A robot's column may turn a little more than once round on its base, 185° to each side, so its end stop has to travel. This part is the piece that travels.

It slides on a greased rod of 50 mm, fixed between two ears whose inner faces are 360 mm apart. From the middle it must move 80 mm each way before a crush tube meets an ear. It carries one tube toward each ear: 70 mm outside, 63 mm inside, 80 mm long. The tubes are replaced after a crash.

The dog that pushes it swings round with the column and meets it above the rod with an upright corner, rounded to 12 mm. Its lower edge passes 39 mm above the rod's axis, and the dog is 19 mm high. A web of the base lies 60 mm below that axis. The drive pushes with 44 kN; in a crash the tube gives at 135 kN. The slider itself must survive and must not jam. Grease and some dust. 1,200 a year.

Half the span less travel and tube, 180 − 80 − 80, leaves 20 mm from the middle to each tube's seat. That fixes the hub at 40 mm long and 70 mm across, matching the tubes.

Spigots of 63.05 mm, 8 mm long, hold the tubes by a light press fit, so a folded one can be pulled off. The bore of 50.2 mm runs through hub and spigots and is 56 mm long.

A central disc of 108 mm catches the dog over a height of 15 mm and clears the web by 6 mm. Being round, it works however the slider has turned on its rod. The push lies about 46 mm off the axis. At a friction of 0.15, jamming would need a bore shorter than 2 × 0.15 × 46 = 14 mm.

In a crash the tube's 135 kN and the friction of the tilted bore ask up to 135 / (1 − 14 / 56) = 180 kN of the dog. Its corner presses about 11 mm outside the hub, and from there the push spreads over only some 22 mm of the disc's root. With a thickness of 24 mm that would bend the disc with about 940 MPa, and tempered 42CrMo4 bar of this size yields at about 550, so the disc would stay bent after a crash. It is therefore 34 mm thick, which brings the stress down to about 470 MPa. The dog meets it 5 mm sooner than it would the thinner disc, and the tube still meets its ear 1° beyond the column's 185°. It is turned from bar and blackened.

The part in CadQuery (millimetres):

```python
"""Stop slider. Z runs along the rod, which lies level in the robot; z = 0 is the slider's middle."""

import cadquery as cq

LEAD = 0.8  # lead-in of seats and spigots
STOP_ROD_R = 25
SLIDER_R, SLIDER_DISC, SLIDER_HUB, SLIDER_SPIGOT = 54, 34, 40, 8
CRUSH_R = 35
CRUSH_WALL = 3.5

PRESS = 0.025
CRUSH_BORE, SLIDER_END = CRUSH_R - CRUSH_WALL, SLIDER_HUB / 2 + SLIDER_SPIGOT

spigot_r = CRUSH_BORE + PRESS
bore_r = STOP_ROD_R + 0.1

# (radius, height) corners: up the outside, then down the bore
profile = [
    (spigot_r - LEAD, -SLIDER_END),
    (spigot_r, -SLIDER_END + LEAD),
    (spigot_r, -SLIDER_HUB / 2),
    (CRUSH_R, -SLIDER_HUB / 2),
    (CRUSH_R, -SLIDER_DISC / 2),
    (SLIDER_R, -SLIDER_DISC / 2),
    (SLIDER_R, SLIDER_DISC / 2),
    (CRUSH_R, SLIDER_DISC / 2),
    (CRUSH_R, SLIDER_HUB / 2),
    (spigot_r, SLIDER_HUB / 2),
    (spigot_r, SLIDER_END - LEAD),
    (spigot_r - LEAD, SLIDER_END),
    (bore_r + LEAD, SLIDER_END),
    (bore_r, SLIDER_END - LEAD),
    (bore_r, -SLIDER_END + LEAD),
    (bore_r + LEAD, -SLIDER_END),
]

result = cq.Workplane("XZ").polyline(profile).close().revolve(360, (0, 0), (0, 1))
```
